Petrol spilled at a drone's tanks can run aft along the frame plate and drip on the exhaust below. It must be stopped and sent off the plate's sides.

Datum: the aircraft's centreline (x) and the tanks' rear faces (y, positive aft).
- The plate is flat, 3 mm thick, and reaches to x ±136.
- Two slots in it, 12 x 6 mm, centred at x ±37, y 20, must be shut from above.
- A cover's front wall stands on the plate up to y 2.6. Its round corners turn aft, and cross the plate's sides at up to y 5.5.
- Arm tubes start at about x ±83, y 20, only 6 mm above the plate. Their mounting blocks begin at x ±98, y 22.
- No fixing may open a new leak.
- Engine vibration and warmth.
- 100 a year.

This is a long, low barrier of odd shape that carries no load. PA12 stands petrol, and printing makes wall, lids and fixing points in one piece.

The wall is 2.4 mm thick and 7 mm high and crosses the plate from edge to edge. It runs at y 14 in the middle and at y 8 near the sides, between the cover's wall and the arm tubes. It must stay ahead of the tubes, because it is taller than the 6 mm under them.

Two pads, 19 x 13 mm and 2.4 mm thick, lie over the slots and overlap them by 3.5 mm all round. The whole foot is bedded in fuel-proof sealant.

Four posts, 7 mm across and 9 mm high, take tapping screws from below and keep the foot pressed down when the engine shakes the plate. Their 2.3 mm pilot holes are blind, 7.5 mm deep, so petrol can't find a way down past the screws.

The model, in build123d:

```python
"""Spill dam. Bedded in fuel-proof sealant across the belly plate, behind the tanks. It shuts the two slots, and a spill leaves by the plate's sides, not over the exhaust.
Y is the aircraft's: the tanks' rear faces, the brief's datum, lie at y = 110. The plate's top is z = 0"""

import math
from build123d import *

BAY_X, BAY_Y, PRONG_END = 90, 187, 287  # the engine hangs between two prongs
BELLY_OUTLINE = [(62, -238), (84, -213), (136, -138), (136, PRONG_END), (BAY_X, PRONG_END), (BAY_X, BAY_Y), (45, BAY_Y), (45, 164)]
BELLY_SLOT = (37, 130)
BELLY_SLOT_SIZE = (12, 6)
DAM_SCREWS = [(54, 124), (128, 118)]
DAM_H = 7
DAM_WALL = 2.4
PILOT = 2.3


def both(points):
    """Points of the left side, followed by their mirror images."""
    return [*points, *[(-x, *rest) for x, *rest in reversed(points)]]


def corners(x, y):
    return [(x, y), (-x, y), (-x, -y), (x, -y)]


def outline(points, radius=0):
    with BuildSketch(mode=Mode.PRIVATE) as sketch:
        turn = sum(a[0] * b[1] - a[1] * b[0] for a, b in zip(points, [*points[1:], points[0]]))
        Polygon(*(points if turn > 0 else points[::-1]), align=None)
        if radius:
            fillet(sketch.vertices(), radius)
    return sketch.sketch


def along_z(sketch, start, end, mode=Mode.ADD):
    extrude(Plane.XY.offset(start) * sketch, end - start, dir=(0, 0, 1), mode=mode)


def rod(at, way, d, length, mode=Mode.ADD):
    add(Solid.make_cylinder(d / 2, length, Plane(at, z_dir=way)), mode=mode)


def holes(points, z, d, depth):
    """Holes that go up from z."""
    add([Solid.make_cylinder(d / 2, depth, Plane((x, y, z))) for x, y in points], mode=Mode.SUBTRACT)


def slot(length, width, at=(0, 0), angle=0):
    with BuildSketch(mode=Mode.PRIVATE) as sketch:
        with Locations(at):
            SlotOverall(length, width, rotation=angle)
    return sketch.sketch


def window(size, at=(0, 0), radius=4):
    return outline([(at[0] + x, at[1] + y) for x, y in corners(size[0] / 2, size[1] / 2)], radius)


line = [Vector(p) for p in both([*DAM_SCREWS, (BELLY_OUTLINE[3][0] - 1, DAM_SCREWS[1][1])][::-1])]
with BuildPart() as dam:
    for a, b in zip(line, line[1:]):
        run = b - a
        along_z(slot(run.length + DAM_WALL, DAM_WALL, a + run / 2, math.degrees(math.atan2(run.Y, run.X))), 0, DAM_H)
    for at in both([BELLY_SLOT]):
        along_z(window([size + 7 for size in BELLY_SLOT_SIZE], at, 2), 0, DAM_WALL)
    for x, y in both(DAM_SCREWS):
        rod((x, y, 0), (0, 0, 1), 7, DAM_H + 2)
    holes(both(DAM_SCREWS), 0, PILOT, DAM_H + 0.5)

result = dam.part
```
